- One of two parallel bars that make up a walking robot's leg. It swings ±14° on a shaft at the hip and carries an ankle bar below.
- Datum: hip axis, in the leg's swing plane; y toward the body, z up.
- Hip shaft: 5 mm, along y. The body wall is at y 4.5, with a round cup on the axis, 8.9 wide at the mouth and 8.6 at its floor, y 13.5. A retaining ring stands at y −1.7.
- The body's floor plate reaches out to y 3.5 at z −34 to −36.
- Ankle pin: 3 mm, along y, at z −186; its head bears at y 4 and its retainer at y −4.2. The ankle bar, 2.2 thick and 7 high, runs fore and aft in the swing plane.
- Load per bar on one foot: 2.3 N down and 0.5 N sideways at the ankle, which may stray no more than 5 mm to the side.
- 6,000 a year.

Sideways stray decides this part, not strength. It has two sources.

The first is play. A 5.1 mm bore only 3.2 mm long would let the ankle move 0.1/3.2 × 186 = 5.8 mm. A hub that reaches into the cup makes the bore 15 mm long, and the play falls below 1.3 mm. The bore is drilled after moulding to hold that fit.

The second is flex, so the bar is moulded in nylon 6 with 50 % glass. With 30 % glass it should give about 3 mm while dry, an estimate to be tested; unfilled plastic would give about 9 mm. But nylon takes up water from the air, and with 30 % glass its stiffness then falls from about 9,500 to 6,000 MPa. The flex would grow to 3 × 9,500/6,000 = 4.8 mm and, with the play, the ankle would stray about 6 mm, which is 1 mm too far. Nylon with 50 % glass keeps about 10,000 MPa in room air, so the flex is 3 × 9,500/10,000 = 2.9 mm and the whole stray 2.9 + 1.3 = 4.2 mm, within the 5 mm allowed; this is also to be tested. The added glass makes each bar about 2 g heavier.

A disc of 31 mm surrounds the hip. Below it a blade 10.8 × 3.2 mm passes the floor plate with 1.9 mm to spare, then runs into a round shank of 5.8 mm. The fork is 8 mm thick. Its slot, about 2.6 mm wide, ends 5.3 mm above the pin so that the ankle bar can tilt. A pocket above the slot keeps the fork's walls even for moulding.

The model, in build123d:

```python
"""Front leg, moulded in PA6-GF50. Its origin is on the hip axis; the body is on its +y side."""

from build123d import *

DRAFT = 1
HANG = (Align.CENTER, Align.CENTER, Align.MAX)
SIDE_Y = 29.5
LEG_L, LEG_Y, LEG_T, LEG_EDGE = 186, 34, 3.2, 0.7
DISC_D, BLADE_W, BLADE_L, BLADE_BLEND = 31, 10.8, 74.5, 8
SHANK_D, SHANK_TOP, SHANK_BLEND = 5.8, 64, 1.5
FORK_W, FORK_T, FORK_UP, FORK_SLOT, FORK_SLOT_UP = 9.6, 8, 21, 2.6, 5.3
EJECTOR_D, EJECTOR_DEPTH = 5, 0.2
FORK_CORE_W, FORK_CORE_UP = 5.5, 17  # the fork is cored from its slot
HIP_END_PLAY = 0.1
HIP_BORE = 5.1
HUB_D = 8.2
CUP_DEPTH = 9
HUB_END = LEG_Y - SIDE_Y + CUP_DEPTH - HIP_END_PLAY
CHAMFER = 0.3
FORK_HOLE = 3.2


def fork_room():
    """The fork's slot and the pocket above it."""
    with BuildPart() as room:
        with BuildSketch(Plane.XY.offset(-LEG_L - FORK_W)):
            Rectangle(2 * FORK_W, FORK_SLOT + 0.25)
        extrude(amount=FORK_W + FORK_SLOT_UP, taper=0.6)
        with BuildSketch(Plane.XY.offset(-LEG_L + FORK_SLOT_UP)):
            RectangleRounded(FORK_CORE_W, FORK_SLOT - 0.1, 0.8)
        extrude(amount=FORK_CORE_UP - FORK_SLOT_UP, taper=DRAFT)
    return room.part


with BuildPart() as fork:
    with BuildSketch(Plane.XZ):
        with Locations((0, -LEG_L + (FORK_UP - FORK_W / 2) / 2)):
            SlotOverall(FORK_UP + FORK_W / 2, FORK_W, rotation=90)
    extrude(amount=FORK_T / 2, taper=DRAFT)
    fillet(fork.faces().sort_by(Axis.Y)[0].edges(), LEG_EDGE)
    mirror(about=Plane.XZ)
with BuildPart() as leg:
    with BuildSketch(Plane.XZ) as blade:
        Circle(DISC_D / 2)
        with Locations((0, -BLADE_L / 2)):
            SlotOverall(BLADE_L, BLADE_W, rotation=90)
        fillet(blade.vertices().filter_by_position(Axis.Y, -DISC_D / 2, -DISC_D / 4), BLADE_BLEND)
    extrude(amount=LEG_T / 2, both=True)
    fillet(leg.edges().filter_by(Plane.XZ).filter_by(lambda e: abs(e.center().Y) > 1), LEG_EDGE)
    with BuildPart() as shank:
        with Locations((0, 0, -SHANK_TOP)):
            Cylinder(SHANK_D / 2, LEG_L - SHANK_TOP - FORK_UP + 3, align=HANG)
        fillet(shank.edges().sort_by(Axis.Z)[-1], 2)
    fillet(leg.edges(Select.NEW), SHANK_BLEND)
    add(fork.part)
    add(fork_room(), mode=Mode.SUBTRACT)
    with Locations(Location((0, FORK_T / 2, FORK_UP - FORK_W / 2 - LEG_L), (-90, 0, 0))):  # an ejector's mark
        Cylinder(EJECTOR_D / 2, EJECTOR_DEPTH, align=HANG, mode=Mode.SUBTRACT)
    with Locations(Location((0, HUB_END, 0), (-90, 0, 0))):
        Cone(HUB_D / 2, HUB_D / 2 - 0.2, HUB_END - LEG_T / 2, align=HANG)
        Hole(HIP_BORE / 2)
        Cone(HIP_BORE / 2, HIP_BORE / 2 + CHAMFER, CHAMFER, align=HANG, mode=Mode.SUBTRACT)
    with Locations(Location((0, 0, -LEG_L), (90, 0, 0))):
        Hole(FORK_HOLE / 2)

result = leg.part
```
